This is the upper end of the link that tilts a drone's rotor yoke from its control plate. It spins with the rotor, 59 mm from the axis, at up to 4,500 rpm.

Datum is the hinge axis in the yoke. There a 3 mm hardened pin crosses a slot 6.6 mm wide along the pin and 11 mm long across it. The yoke reaches from 5.5 mm above the axis to 3.5 mm below. The pin runs in two flanged bushes, 4.5 mm outside, with flanges 7 mm across and 0.75 mm thick. Below, a bought ball link has its ball 31.5 mm under the axis and its end face 12.5 mm under it, tapped M4, 10 mm deep.

The link swings 15.5° each way. It carries up to 420 N lengthwise and also drags the control plate round. Make 400 a year.

Two flanges take 1.5 mm of the 6.6 mm slot, so the eye is 5 mm wide and keeps 0.1 mm of play. An 8 mm body clears the slot's ends at full swing. Beside the 4.5 mm bush seat it leaves 1.75 mm of wall in the middle of the eye, but only 0.87 mm at the flats, where the round is 6.24 mm across. The two walls together still have 14.7 mm², twice the section of the stud's relief. The flats run down to 6.5 mm below the axis, so the full round stays clear of the yoke.

The weak place is the M4 stud's relief, 3.0 mm thick. The 420 N is only 59 MPa there. But at this radius and speed every gram pulls outward with 13 N, and the stud also drives the plate, so it is bent as well as pulled. I choose stainless 303 over aluminium for that.

Stud and body are turned, the flats milled and the bush seat reamed.

The model, in CadQuery:

```python
"""Pitch eye. Its stud also drives the swash disc round, so it is steel."""

import math
import cadquery as cq

PITCH = {2.5: 0.45, 3: 0.5, 4: 0.7, 8: 1.25, 12: 1.75}  # ISO 261 coarse threads
EDGE = 0.4  # the usual chamfer of a turned corner
SWASH_LEVEL, HUB_LEVEL = 62, 100
EYE_BUSH = (3, 4.5, 3)
LINK_BALL_Z = 6.5
BALL_LINK_L = 19
LINK_THREAD = 4
STUD_L = 8
EYE_D = 8
EYE_W = 5
EYE_TOP = 4
EYE_TOP_EDGE = 1
EYE_FLAT = 6.5


def stud(thread, root, tip):
    """Corners of a turned thread with its relief, from the shoulder at root to the axis at tip."""
    pitch = PITCH[thread]
    way, relief = math.copysign(1, tip - root), round(thread - 1.4 * pitch, 1)
    width = 1.3 if pitch < 1 else 2 if pitch < 1.5 else 3.15
    edge = 0.7 * pitch
    return [
        (relief / 2, root),
        (relief / 2, root + way * width),
        (thread / 2, root + way * width),
        (thread / 2, tip - way * edge),
        (thread / 2 - edge, tip),
        (0, tip),
    ]


EYE_L = HUB_LEVEL - SWASH_LEVEL - LINK_BALL_Z - BALL_LINK_L

profile = stud(LINK_THREAD, -EYE_L, -EYE_L - STUD_L)[::-1] + [
    (EYE_D / 2 - EDGE, -EYE_L),
    (EYE_D / 2, -EYE_L + EDGE),
    (EYE_D / 2, EYE_TOP - EYE_TOP_EDGE),
    (EYE_D / 2 - EYE_TOP_EDGE, EYE_TOP),
    (0, EYE_TOP),
]

flats = (
    cq.Workplane("XY", origin=(0, 0, -EYE_FLAT))
    .rarray(EYE_W + EYE_D, 1, 2, 1)
    .rect(EYE_D, EYE_D)
    .extrude(EYE_FLAT + EYE_TOP)
)
bore = cq.Workplane("YZ").circle(EYE_BUSH[1] / 2).extrude(EYE_D / 2, both=True)

result = (
    cq.Workplane("XZ")
    .polyline(profile)
    .close()
    .revolve(360, (0, 0, 0), (0, 1, 0))
    .cut(flats)
    .cut(bore)
)
```
